- Holds a gearmotor down on a robot's base plate and keeps its wheel straight.
- Datum: the gearbox face on the axle, x outward. The plate's top lies 5 mm below the axle.
- Gearmotor: 12 wide and 10 high (9.8 at the least). The gearbox, its long edges rounded to 0.6, runs from x = 0 to -9, the round-sided can on to -24. It rests on the plate.
- Plate: 1.6 thick, cut away for the wheel from x = -5 outward, with 2.4 holes for M2 at x = -12.9, y = ±9.8, and 2.2 holes at x = -10.2, y = ±7.6.
- The wheel's boss, 6.8 in diameter, reaches in to x = 1.7. The wheel's rim, 21.6 in bore, reaches in to x = -1.1.
- Loads: 0.071 N m about the axle; 2.5 N on the wheel at x = 5.9.
- Toe within 0.5°. Pupils fit it with a screwdriver from below.
- Needed: 6,000 a year, two per robot.

The bracket must clamp motors of varying height. Its pocket is 9.6 mm high, so the feet stand 0.4 mm off the plate over a 10 mm motor and 0.2 mm over a 9.8 mm one. The screws then always pull the roof down. M2 nuts are pressed into the ears, so that the pupil needs only the screwdriver. A standard M2 nut measures 3.82 to 4 mm across flats. In a plain pocket of 3.94 mm the smallest would lie 0.12 mm loose, and the screw from below would push it out. So each pocket is 4.1 mm across flats and has a crush rib on two opposite flats, with 3.64 mm between the ribs. They grip the smallest nut by 0.18 mm and the largest by 0.36 mm, and the 0.1 mm that the largest leaves in the pocket gives the crushed plastic room.

The pocket's flat sides take the torque, at least 71 N mm / 9.6 mm = 7 N. Four small ribs centre the motor and hold it while it is lowered into place. Two more on the front wall stop the gearbox endwise.

Screw holes alone would let the wheel toe in or out. Two 2.1 mm pegs, 15.2 mm apart in 2.2 mm holes, limit that to 0.4°.

The front notch clears the wheel's boss by 0.5 mm, and the walls stay inside the rim's bore. Acetal is tough enough for the pressed nuts. The open ends lean 3°, because the mould's halves shut along them.

The part in CadQuery (millimetres):

```python
"""Motor bracket. x points out along the axle from the gearbox's face; the feet lie on z = 0."""

import cadquery as cq
from math import cos, radians, tan

SIDES = (-1, 1)
DRAFT = 1
SHUT_OFF = 3  # the lean of edges along which a mould's halves shut on each other
M2_HOLE = 2.4
M2_NUT_AF, M2_NUT_H = 4, 1.6
BOARD_T = 1.6
MOTOR_W, MOTOR_H = 12, 10  # N20 gearmotor
MOTOR_X = 38.6  # the gearbox's face, from the robot's middle; EAR_X and PEG_X are measured from the middle too
GEARBOX_L = 9
BRACKET_L, BRACKET_FRONT, BRACKET_WALL, BRACKET_ROOF, BRACKET_PLAY = 20, 2.2, 1.3, 1.8, 0.1
BRACKET_R, STOP_RIB_Y, NOTCH_PLAY = 0.6, 4.9, 0.5  # the front wall stands off the gearbox by its corners' radius, and two ribs on it are the stop
DRAW_GAP = 0.4  # under the feet: the screws draw the roof onto the motor, even one of 9.8 in a pocket that is 0.1 high
POCKET_H, POCKET_LEAD_IN = MOTOR_H - DRAW_GAP, 0.3
GRIP_RIB_D, GRIP_RIB_X, RIB_GRIP = 0.8, (-0.7, -17.5), 0.04  # ribs centre the motor and hold it while it is lowered
EAR_X, EAR_Y, EAR_D, EAR_T = 25.7, 9.8, 7.8, 3
NUT_PLAY, NUT_RIB_GAP = 0.1, 3.64  # nuts measure 3.82 to 4 across flats: the pocket clears the largest, and its ribs grip the smallest
PEG_X = 28.4
PEG_Y = 7.6
PEG_D = 2.1
BOSS_D = 6.8

inside, height, axle = MOTOR_W / 2 + BRACKET_PLAY, POCKET_H + BRACKET_ROOF, POCKET_H - MOTOR_H / 2
foot, nut_r = inside + POCKET_H * tan(radians(DRAFT / 2)), (M2_NUT_AF + NUT_PLAY) / 2
ears, notch = [(EAR_X - MOTOR_X, s * EAR_Y) for s in SIDES], BOSS_D + 2 * NOTCH_PLAY


def rib(r, tip, shoulder, end):
    """A round rib along z, with a cone from its shoulder to its tip."""
    return (
        cq.Workplane("XZ")
        .polyline([(0, tip), (0.1, tip), (r, shoulder), (r, end), (0, end)])
        .close()
        .revolve(360, (0, 0, 0), (0, 1, 0))
    )


def place(body, points):
    """Copies of a body at points on z = 0."""
    return cq.Workplane("XY").pushPoints(points).eachpoint(lambda loc: body.val().moved(loc))


# for the gearbox; its flat sides take the torque
pocket = (
    cq.Workplane("XY", origin=((BRACKET_R - GEARBOX_L - BRACKET_PLAY) / 2, 0, 0))
    .rect(GEARBOX_L + BRACKET_PLAY + BRACKET_R + 2 * (foot - inside), 2 * foot)
    .extrude(POCKET_H, taper=DRAFT / 2)
    .edges()
    .filter(lambda e: e.Center().z > 1 and e.Center().x > -GEARBOX_L)
    .fillet(BRACKET_R)
)

outer = inside + BRACKET_WALL
top = outer - height * tan(radians(DRAFT / 2))
lean = height * tan(radians(SHUT_OFF))
ends = (  # the open ends lean
    cq.Workplane("XZ")
    .polyline([(-BRACKET_L, 0), (BRACKET_FRONT, 0), (BRACKET_FRONT - lean, height), (lean - BRACKET_L, height)])
    .close()
    .extrude(MOTOR_W, both=True)
)
bracket = (
    cq.Workplane("YZ")
    .polyline([(-outer, 0), (outer, 0), (top, height), (-top, height)])
    .close()
    .extrude(BRACKET_L, both=True)
    .intersect(ends)
    .edges("|X and >Z")
    .fillet(1)
)

ear_slot = (
    cq.Workplane("XY", origin=(EAR_X - MOTOR_X, 0, 0))
    .slot2D(2 * EAR_Y + EAR_D, EAR_D, 90)
    .extrude(EAR_T, taper=DRAFT)
)
bracket = (
    bracket.union(ear_slot)
    .edges("|X")
    .filter(lambda e: abs(e.Center().z - EAR_T) < 0.1)
    .fillet(BRACKET_R)
    .cut(pocket)
)

# cradle for the can; its corners stop the gearbox
knee = POCKET_H - 2.4
cradle = (
    cq.Workplane("YZ", origin=(-GEARBOX_L / 2, 0, 0))
    .polyline([(-foot, 0), (foot, 0), (inside + 0.02, knee), (3.6, POCKET_H), (-3.6, POCKET_H), (-inside - 0.02, knee)])
    .close()
    .extrude(-BRACKET_L)
)
mouth = (
    cq.Sketch()
    .rect(2 * (BRACKET_L + POCKET_LEAD_IN), 2 * (inside + POCKET_LEAD_IN))
    .vertices()
    .fillet(BRACKET_R + POCKET_LEAD_IN)
)
lead_in = (
    cq.Workplane("XY", origin=(BRACKET_R - BRACKET_L, 0, 0))
    .placeSketch(mouth)
    .extrude(POCKET_LEAD_IN, taper=45)
)
bracket = bracket.cut(cradle).cut(lead_in)

grip_ribs = [(x, s * (MOTOR_W / 2 - RIB_GRIP + GRIP_RIB_D / 2)) for x in GRIP_RIB_X for s in SIDES]
stop_ribs = [(BRACKET_PLAY + BRACKET_R, s * STOP_RIB_Y) for s in SIDES]
bracket = bracket.union(place(rib(GRIP_RIB_D / 2, 1, 2, POCKET_H), grip_ribs))
bracket = bracket.union(place(rib(BRACKET_R, 1, 2, POCKET_H + 1), stop_ribs))

# notch for the shaft's bush and the hub's boss
notch_foot = notch / 2 + axle * tan(radians(SHUT_OFF))
bracket = bracket.cut(
    cq.Workplane("YZ", origin=(-1, 0, 0))
    .moveTo(-notch_foot, 0)
    .lineTo(notch_foot, 0)
    .lineTo(notch / 2, axle)
    .threePointArc((0, axle + notch / 2), (-notch / 2, axle))
    .close()
    .extrude(BRACKET_FRONT + 2)
)

# the nuts are pressed in
nut_d = 2 * nut_r / cos(radians(30))  # over corners
nut_mouth_d = 2 * (nut_r + POCKET_LEAD_IN) / cos(radians(30))
nut = (
    cq.Workplane("XY", origin=(0, 0, EAR_T - M2_NUT_H))
    .polygon(6, nut_d)
    .extrude(M2_NUT_H - POCKET_LEAD_IN)
)
nut_lead_in = (
    cq.Workplane("XY", origin=(0, 0, EAR_T - POCKET_LEAD_IN))
    .polygon(6, nut_d)
    .workplane(offset=POCKET_LEAD_IN)
    .polygon(6, nut_mouth_d)
    .loft(ruled=True)
)
nut_way = (  # their way past the blend at the ear's root
    cq.Workplane("XY", origin=(0, 0, EAR_T))
    .polygon(6, nut_mouth_d)
    .extrude(BRACKET_R)
)
bracket = bracket.cut(place(nut.union(nut_lead_in).union(nut_way), ears))

# crush ribs on two opposite flats
crush_ribs = [(x, y + s * (NUT_RIB_GAP + GRIP_RIB_D) / 2) for x, y in ears for s in SIDES]
shoulder = EAR_T - 2 * POCKET_LEAD_IN
crush_rib = rib(GRIP_RIB_D / 2, shoulder + POCKET_LEAD_IN, shoulder, shoulder - M2_NUT_H + POCKET_LEAD_IN)
bracket = bracket.union(place(crush_rib, crush_ribs))

bracket = bracket.cut(cq.Workplane("XY").pushPoints(ears).circle(M2_HOLE / 2).extrude(EAR_T))

pegs = (
    cq.Workplane("XY")
    .pushPoints([(PEG_X - MOTOR_X, s * PEG_Y) for s in SIDES])
    .circle(PEG_D / 2)
    .extrude(-(DRAW_GAP + BOARD_T - 0.2))
)
bracket = bracket.union(pegs).edges("<Z").chamfer(POCKET_LEAD_IN)

result = bracket
```
